The navigation lidar of a robot has to look through a gap only 15 mm high, and its own window is 10 mm high. It therefore needs a mount that sets height and tilt from a fixed shelf, and keeps them.

- Lidar: 60 x 60 mm, 160 g. M3 threads in its base at ±22 across and ±18 fore and aft. Its beam lies 36 mm above the base.
- Shelf: 3 mm plate with a 63 mm square opening, through which the lidar stands. You may drill it anywhere outside the opening.
- Gap: its middle lies 22.5 mm above the shelf's top, so the lidar's base hangs 13.5 mm below that top.
- A battery lid lies 27 mm under the shelf's underside.

The robot brakes at 1.5 m/s² and rolls over floor joints. We build 200 a year.

Three points define a plane, so I hang the plate from the shelf on three M4 screws, with a nut above and below it on each. They set height and tilt without bending anything; a fourth screw could only strain the plate. A third nut on each screw, tight under the shelf, clamps it there; hung by its head alone, it would hop at every floor joint. Shelf and plate lie 10.5 mm apart, and the two nuts between them take 6.4 mm of that.

The screws stand 45 mm either side of the middle, outside the 63 mm opening with room for their nuts. Two are on one side, 40 mm apart, and one is opposite. A full turn of a nut is 0.7 mm, which tilts the lidar by about 0.45 degrees across, or 1 degree fore and aft. A sixth of a turn is thus fine enough.

The plate is 106 x 56 mm, laser-cut from 3 mm 6061, which is stiff enough for 160 g. Its 4.5 mm holes let the screws stay upright while the plate tilts. Four 3.4 mm holes take the lidar's own screws from below.

The model, in FreeCAD:

```python
"""Lidar plate. The lidar stands on its top, z = 0, which hangs 13.5 below the shelf's top."""

import FreeCAD as App
import Part
from FreeCAD import Vector


def four(x, y, about=(0, 0)):
    """The corners of a rectangle, from its half sizes."""
    return [(about[0] + sx * x, about[1] + sy * y) for sx in (1, -1) for sy in (-1, 1)]


CLEAR = {3: 3.4, 4: 4.5, 5: 5.5, 6: 6.6, 8: 9}  # clearance holes
THIN = 3
LIDAR_PLATE = (106, 56)
LIDAR_SCREWS = four(22, 18)
LEVEL_SCREWS = [(45, 20), (45, -20), (-45, 0)]


def holes(points, d):
    return [Part.makeCylinder(d / 2, THIN + 2, Vector(x, y, -THIN - 1)) for x, y in points]


length, width = LIDAR_PLATE
plate = Part.makeBox(length, width, THIN, Vector(-length / 2, -width / 2, -THIN))
corners = [e for e in plate.Edges if abs(e.CenterOfMass.z + THIN / 2) < 0.01]
plate = plate.makeFillet(4, corners)
plate = plate.cut(holes(LEVEL_SCREWS, CLEAR[4]) + holes(LIDAR_SCREWS, CLEAR[3]))

result = plate
Part.show(result)
```
